A mower's front wheel is made from two identical parts that meet at its middle plane. Design that part, using the middle plane and the axle as datums.

- The axle stands 47 mm above the lawn.
- A ball bearing, 22 × 7 with an 8 bore, sits with its inner face 13 from the middle plane. A spacer between the two bearings fixes that distance.
- On one side of the wheel an upright leg begins 36 from the middle plane. On the other the axle ends at 24 and must not catch grass.
- The wheel carries 54 N, with shocks of three times that, and has to roll over soft turf without leaving a groove.
- The twin must find its place by itself before the two are joined for good.
- Needed: 200,000 a year.

Soft turf asks for width, so each half is 26 mm wide and the wheel 52. A solid wheel that size would be heavy and would sink as it cooled; a shell about 2.6 mm thick gives the same tread. I mould it in PP, which sheds grass and welds well rim to rim. The tread is smooth, slightly crowned and well rounded at the shoulder, so it slides sideways when the caster swings.

The hub has a shoulder 13 mm from the seam and a bearing seat of 21.92 mm, a light press on 22. The outer face is recessed around the bearing, and the axle's end stays inside the wheel.

Three ribs stiffen the rim and run 2.5 mm past the seam as tapered tongues. They stand at 30, 150 and 270 degrees. An identical half, turned over about the line through 0 and 180 degrees, puts its own tongues between them, at 90, 210 and 330, so one mould makes both sides.

Spread round the whole circle, the tongues centre the twin: the 0.15 mm gap between tongue and rim lets it stray by no more than about 0.3 mm. With the ribs at 30, 90 and 150 degrees, both sets would stop it from sliding toward 270 degrees, and nothing would stop it toward 90.

The model, in build123d:

```python
"""Caster half. Two of these, welded rim to rim, make a wheel; the seam lies at z = 0."""

import math
from build123d import *

CASTER_R = 47
CASTER_HALF = 26
CASTER_TONGUE = 2.5
AXLE_BEARING = 13
SEAT_608 = 21.92


def lean(height, draft):
    return abs(height) * math.tan(math.radians(draft))


def oblong(x0, x1, y0, y1, r=0):
    return [(x0, y0, r), (x1, y0, r), (x1, y1, r), (x0, y1, r)]


def sketch(corners, grow=0.0, on=Plane.XY):
    """A face through corners (u, v) or (u, v, radius), grown outward by grow."""
    points, radii = [Vector(c[0], c[1]) for c in corners], [c[2] if len(c) > 2 else 0 for c in corners]
    if sum(a.cross(b).Z for a, b in zip(points, points[1:] + points[:1])) < 0:
        points, radii = points[::-1], radii[::-1]
    bends = []
    for k, (p, r) in enumerate(zip(points, radii)):
        a, b = (p - points[k - 1]).normalized(), (points[(k + 1) % len(points)] - p).normalized()
        turn, out = math.atan2(a.cross(b).Z, a.dot(b)), Vector(a.Y + b.Y, -a.X - b.X).normalized()
        p, r = p + out * (grow / math.cos(turn / 2)), r and max(r + grow * math.copysign(1, turn), 0.4)
        run = r * abs(math.tan(turn / 2))
        bends.append((p - a * run, p - out * math.copysign(r / math.cos(turn / 2) - r, turn), p + b * run, r))
    edges = []
    for (start, middle, end, r), following in zip(bends, bends[1:] + bends[:1]):
        edges += ([Edge.make_three_point_arc(start, middle, end)] if r else []) + [Edge.make_line(end, following[0])]
    return on * Face(Wire(edges))


def section(corners):
    """A sketch in the xz plane: (radius, z) for a revolve, or (x, z) for a side view."""
    return sketch(corners, on=Plane.XZ)


def tiers(corners, levels, ruled_sides=True):
    """A solid through the outline at levels (z, grow)."""
    return Solid.make_loft([sketch(corners, grow, Plane.XY.offset(z)).outer_wire() for z, grow in levels], ruled_sides)


def prism(corners, z0, z1, draft=1.0, grow=0.0):
    """The outline at z0, narrowing toward z1."""
    return tiers(corners, [(z0, grow), (z1, grow - lean(z1 - z0, draft))])


def across(corners, y):
    """A side view (x, z), drawn out from -y to y."""
    return Solid.extrude(sketch(corners, on=Plane.XZ.offset(y)), (0, 2 * y, 0))


r, w, seat = CASTER_R, CASTER_HALF, AXLE_BEARING
with BuildPart() as half:
    revolve(section([(r, 0), (r - 0.6, w / 2, 60), (r - 3.5, w, 7), (17, w), (16.8, w - 1.2), (11.4, w - 1.2), (11.2, seat + 7.5), (11.01, seat + 6.5), (SEAT_608 / 2, seat + 3), (SEAT_608 / 2, seat), (9.5, seat), (9.3, 0), (12, 0), (12.2, seat - 2.5), (13.6, seat - 2), (13.9, w - 3.6),
                     (r - 5.9, w - 2.6, 4.5), (r - 3.2, w / 2, 57), (r - 2.6, 0)]), Axis.Z)
    # three ribs, evenly spread, end in tongues, which centre the other half
    rib = across([(r - 6.5, -CASTER_TONGUE), (r - 3.2, -CASTER_TONGUE), (r - 2.75, 0), (r - 2, 0), (r - 2.8, w / 2), (r - 5.5, w - 4), (r - 9, w - 1.8)], 2)
    with PolarLocations(0, 3, 30):
        add(rib.intersect(prism(oblong(0, r, -1.2, 1.2), w, -CASTER_TONGUE, 0.7)).solid())

result = half.part
```
